We need the front disc that closes the blades of a small suction fan. All heights are from the upper face of the fixed inlet plate. This plate is 2 mm thick, with a 24.8 mm round hole on the fan's axis, and air comes up through it.

Nine blades of glass-filled nylon, 1.0 mm thick, end at 2.1 mm. Each follows an arc through radius 12.4 at 0 degrees, 24 at -36 and 34.3 at -60. Your disc joins all nine tips for good and must leave as little leakage as possible back to the inlet.

The fan's housing leaves a radius of 36.5 mm. Speed reaches 28,500 rpm in damp air. The finished rotor must be balanced to G6.3, and there is no other place on it to take material off. Yearly need: 60,000.

The disc must weld to nylon blades, so it is the same glass-filled nylon, moulded with three gates round the eye to keep it round. At 28,500 rpm a 35 mm rim runs at 104 m/s. The stress is of the order of ρu² = 1,360 x 104² = 15 MPa, which this material carries.

- **Leakage:** a neck of 24.0 mm outside reaches down into the plate's hole with 0.4 mm clearance all round. Its bore is 21.8 mm, rounded by 1 mm where the air turns outwards.
- **Disc:** 1.4 mm thick, drawn 1 mm above the plate, as it lies before the weld. The weld sinks the blades 0.3 mm further in and so lifts the disc to 1.3 mm; the neck still reaches 1.5 mm into the plate's hole.
- **Blade joint:** nine curved grooves, 1.04 mm wide and 0.3 deep, centre the blades. Below each lies a narrower groove of 0.6 mm. Ultrasonic welding shears the blade's flanks into it and leaves 0.8 mm of disc below.
- **Balance:** a land 3 mm wide and 0.4 high runs under the rim, to be shaved where heavy. It clears the plate by 0.6 mm as drawn, and by 0.9 mm once welded.

CAD program (CadQuery, mm):

```python
"""Impeller shroud, as it lies before the weld. The inlet plate's upper face is at z = 46."""

import math
import cadquery as cq

PLATE_Z = (44, 46)
EYE_R = 10.9
IMPELLER_R = 35
BLADES = 9
BLADE_T = 1
SHROUD_Z = (47, 48.4)
WELD_SINK, WELD_SHEAR, BALANCE_LAND = 0.3, 0.2, (3, 0.4)  # land: width, height


def polar(r, angle):
    return r * math.cos(math.radians(angle)), r * math.sin(math.radians(angle))


def blade(t, z):
    """A backward-curved blade, 1 high from z."""
    spots = [cq.Vector(*polar(r, angle), 0) for r, angle in ((12.4, 0), (24, -36), (IMPELLER_R - 0.7, -60))]
    centre = cq.Edge.makeThreePointArc(*spots).arcCenter()
    outer, inner = [[(p + (p - centre).normalized() * (side * t / 2)).toTuple()[:2] for p in spots] for side in (1, -1)]
    return (
        cq.Workplane("XY", origin=(0, 0, z))
        .moveTo(*outer[0])
        .threePointArc(outer[1], outer[2])
        .lineTo(*inner[2])
        .threePointArc(inner[1], inner[0])
        .close()
        .extrude(1)
    )


(low, high), (land_w, land_h) = SHROUD_Z, BALANCE_LAND

# The welded impeller is balanced to G6.3 by shaving the land under the rim; the cut differs on each, and is left off
shroud = (
    cq.Workplane("XZ")
    .polyline([
        (EYE_R, PLATE_Z[0] + 0.2),
        (EYE_R + 1.1, PLATE_Z[0] + 0.2),
        (EYE_R + 1.15, low),
        (IMPELLER_R - land_w - land_h, low),
        (IMPELLER_R - land_w, low - land_h),
        (IMPELLER_R, low - land_h),
        (IMPELLER_R, high),
        (EYE_R + 0.05, high),
    ])
    .close()
    .revolve(360, (0, 0, 0), (0, 1, 0))
)
shroud = shroud.edges("%CIRCLE").filter(lambda e: abs(e.radius() - (EYE_R + 1.15)) < 1e-3).fillet(0.4)
shroud = shroud.edges("%CIRCLE").filter(lambda e: abs(e.radius() - (EYE_R + 0.05)) < 1e-3).fillet(1)

# Shear joint, as it lies before the weld: a groove centres each blade, and the horn sinks it into the narrower one below
for t, depth in ((BLADE_T + 0.04, WELD_SINK), (BLADE_T - 2 * WELD_SHEAR, 2 * WELD_SINK)):
    groove = blade(t, high - depth)
    for k in range(BLADES):
        shroud = shroud.cut(groove.rotate((0, 0, 0), (0, 0, 1), 360 * k / BLADES))

result = shroud
```
